This piece hangs a robot's hand on the servo that rolls the forearm. Take the centre of the servo's output face as datum and measure down toward the fingers.

The output has a 14 mm pilot, 2 mm high, and four M3 threads on a 24 mm circle at 45°. A 3 mm cable comes out through its middle. The servo's case is 52 mm across, and its end, 4 mm above the output face, stands still and is in view unless covered. The hand's frame is an upright plate whose inner face lies 16 mm to one side of the axis, with two clearance holes for M3, 15 mm down and 6 mm either side of centre. Ribs on that face start 23 mm down at the centre, and 17 mm out to either side. The hand's shells begin 7.5 mm down.

The hand weighs about 0.7 kg, centred 50 mm down, and holds 3 kg at 55 mm. The servo peaks at 14 N m. We build 100 a year.

A round flange takes the servo, and a tongue reaches down to the hand's plate. Both are milled from one piece of 7075, so no joint lies between them.

The flange is 50 mm across, which covers the servo's end but for a 1 mm rim, and 7 mm thick, just short of the hand's shells. Its M3 heads sink into counterbores with 3 mm of metal under them. The 14 mm bore centres it on the pilot and lets the cable through.

The tongue is 4 mm thick. Toward the hand's plate the counterbores reach 11.5 mm from the axis and the plate starts at 16, so it fills nearly all that is left. It is 24 mm wide and ends 22 mm down, clear of the ribs. Two M3 threads go right through it.

With the palm level, the root carries 29.4 × 48 mm plus 0.3 N m for the hand, 1.7 N m in all, or 27 MPa. The servo's peak twists the tongue at about 122 MPa in shear, which is why the alloy is a strong one.

CAD program (CadQuery, mm):

```python
"""Wrist flange."""

import cadquery as cq

SERVO_OUT_CIRCLE = 24
SERVO_PILOT = 14
CLEAR = {2: 2.4, 2.5: 2.9, 3: 3.4, 4: 4.5, 5: 5.5, 6: 6.6}
COUNTERBORE = {2: 4.4, 2.5: 5, 3: 6, 4: 7.5, 5: 9, 6: 10.8}
SEAT_FLOOR = 3
WRIST_D, WRIST_FLANGE, TONGUE, PALM_SCREWS = 50, 7, (11, 16), ((-6, -15), (6, -15))

flange = (
    cq.Workplane("XY")
    .circle(WRIST_D / 2)
    .circle(SERVO_PILOT / 2)
    .extrude(-WRIST_FLANGE)
    .faces(">Z")
    .edges(cq.selectors.RadiusNthSelector(0))
    .chamfer(0.4)
    .faces("<Z")
    .workplane(origin=(0, 0, -WRIST_FLANGE))
    .polarArray(SERVO_OUT_CIRCLE / 2, 45, 360, 4)
    .cboreHole(CLEAR[3], COUNTERBORE[3], WRIST_FLANGE - SEAT_FLOOR)
)

tongue = (
    cq.Workplane("XY", origin=((TONGUE[0] + 1 + TONGUE[1]) / 2, 0, -WRIST_FLANGE))
    .rect(TONGUE[1] - TONGUE[0] - 1, 24)
    .extrude(WRIST_FLANGE - 22)
    .edges("|Z")
    .fillet(1)
    .faces(">X")
    .workplane(origin=(0, 0, 0))
    .pushPoints(PALM_SCREWS)
    .hole(3)
)

result = flange.union(tongue)
```
